This carriage, drawn along by a greased M4 x 0.7 steel screw, pulls the tendons of two fingers of a prosthetic hand, up to 100 N together. From behind, with the screw's axis as datum, they run 5.4 mm to either side, and a fixed 2 mm rod 3.6 mm left and 4.4 mm below stops rotation. Each ends in a plunger 11 mm long, its head 4.9 x 1.5 mm and its stem 3.1 mm thick, on a spring 4.8 x 15 mm; it enters from behind, must stay in, and travels 5.5 mm to a hard stop. A 2 mm tendon bead has to pass through from the front. Switches 2.6 mm up on the right, 11.5 and 40.5 mm ahead of the rear wall, trip 2 mm before a 2 x 1 mm magnet reaches them. The end walls stand 46 mm apart for 24.2 mm of travel, with 9 mm of room to each side, 6.2 above and 6.3 below. Twenty a year, indoors.

The carriage is its own nut, so I mill it from phosphor bronze, which runs well on a greased steel screw. The walls leave 21.8 mm for its length, and I use 20. The thread fills the front 8 mm: about 11 turns, with 100 N on 48 mm² of flank, or 2 MPa.

Two 5 mm pockets, 19 mm deep, hold the plungers. That depth is 15 mm of spring, 1.5 mm of head and 2.5 mm for a 2 mm cross pin that keeps the head in. The 1 mm floor is the hard stop, and its 2.4 mm hole passes the bead.

The thread's friction and slope turn the carriage with about 43 N mm, which is 10 N on the rod. A keel with a 2.08 mm slot, open below, straddles the rod without fighting the screw in height. The magnet sits in the right flank, 13 mm from the rear, so that each switch trips 0.5 mm before the wall.

CAD program (build123d, mm):

```python
"""Slider."""

from typing import NamedTuple
from build123d import *

X, Y, Z = Vector(1, 0, 0), Vector(0, 1, 0), Vector(0, 0, 1)
PITCH = {1.6: 0.35, 2: 0.4, 3: 0.5, 4: 0.7}  # ISO 261 coarse


class Drilled(NamedTuple):
    """A hole from its mouth inward. kind: plain, flat (bottomed), bore (flat and to size), ream, tap or sink (the cone alone); sink: the mouth's 90 degree cone."""
    at: tuple
    along: Vector
    d: float
    depth: float
    kind: str = "plain"
    through: bool = False
    sink: float = 0


def both(half):
    return -half, half


def facing(at, along):
    """The place whose z points along the given way."""
    return Plane(origin=at, z_dir=along).location


FEED_HOLE_D = 2.4
MAGNET_D = 2
MAGNET_T = 1
SLIDER_HALF, SLIDER_Z, SLIDER_L, SLIDER_NUT, SLIDER_BELLY, KEEL_W = 8.7, (-6, 4.5), 20, 8, -3.3, 4.4
POCKET_X, POCKET_D, POCKET_L, KEEPER_Y = 5.4, 5, 19, 1.5
GUIDE_AT = (-3.6, -4.4)
GUIDE_D = 2
SCREW_D = 4
GUIDE_SLOT_TOP = GUIDE_AT[1] + GUIDE_D / 2 + 0.1
SLIDER_MAGNET = (13, 2.6)
SLIDER_MAGNET_HOLE = Drilled((SLIDER_HALF, *SLIDER_MAGNET), -X, MAGNET_D + 0.1, MAGNET_T, "flat")
SLIDER_HOLES = [Drilled((0, 0, 0), Y, 4.3, SLIDER_L - SLIDER_NUT, "flat"), Drilled((0, SLIDER_L, 0), -Y, SCREW_D, SLIDER_NUT, "tap", True), SLIDER_MAGNET_HOLE,
                *[hole for x in (-POCKET_X, POCKET_X) for hole in (Drilled((x, 0, 0), Y, POCKET_D, POCKET_L, "flat"), Drilled((x, SLIDER_L, 0), -Y, FEED_HOLE_D, SLIDER_L - POCKET_L, through=True),
                                                                  Drilled((x, KEEPER_Y, SLIDER_Z[1]), -Z, 2, SLIDER_Z[1], "ream", True))]]
FROM_BASE = (Align.CENTER, Align.CENTER, Align.MIN)


def drill(holes):
    for hole in holes:
        with Locations(facing(hole.at, hole.along)):
            Cylinder(hole.d / 2, hole.depth, align=FROM_BASE, mode=Mode.SUBTRACT)
            if hole.sink:
                Cone(hole.sink / 2, hole.d / 2 - 0.1, (hole.sink - hole.d) / 2 + 0.1, align=FROM_BASE, mode=Mode.SUBTRACT)
            if hole.kind in ("tap", "ream") and not hole.through:
                Cylinder(pilot(hole)[0] / 2, pilot(hole)[1], align=FROM_BASE, mode=Mode.SUBTRACT)


def pilot(hole):
    """Diameter and depth of the drilled hole under a tap or reamer."""
    return (hole.d - PITCH[hole.d], hole.depth + 2 * PITCH[hole.d]) if hole.kind == "tap" else (round(hole.d - 0.2, 1), hole.depth + 0.6)


def block(xs, ys, zs, mode=Mode.ADD):
    with Locations((min(xs), min(ys), min(zs))):
        Box(*(abs(b - a) for a, b in (xs, ys, zs)), align=Align.MIN, mode=mode)


def across(y):
    """The sketch plane at y whose axes are x and z; it faces -y."""
    return Plane.XZ.offset(-y)


with BuildPart() as slider:
    with BuildSketch(across(SLIDER_L)):
        with Locations((0, sum(SLIDER_Z) / 2)):
            RectangleRounded(2 * SLIDER_HALF, SLIDER_Z[1] - SLIDER_Z[0], 0.5)
    extrude(amount=SLIDER_L)
    for side in (-1, 1):
        block((GUIDE_AT[0] + side * KEEL_W / 2, side * SLIDER_HALF), (0, SLIDER_L), (SLIDER_Z[0], SLIDER_BELLY), Mode.SUBTRACT)
    block([GUIDE_AT[0] + x for x in both(GUIDE_D / 2 + 0.04)], (0, SLIDER_L), (SLIDER_Z[0], GUIDE_SLOT_TOP), Mode.SUBTRACT)
    drill(SLIDER_HOLES)

result = slider.part
```
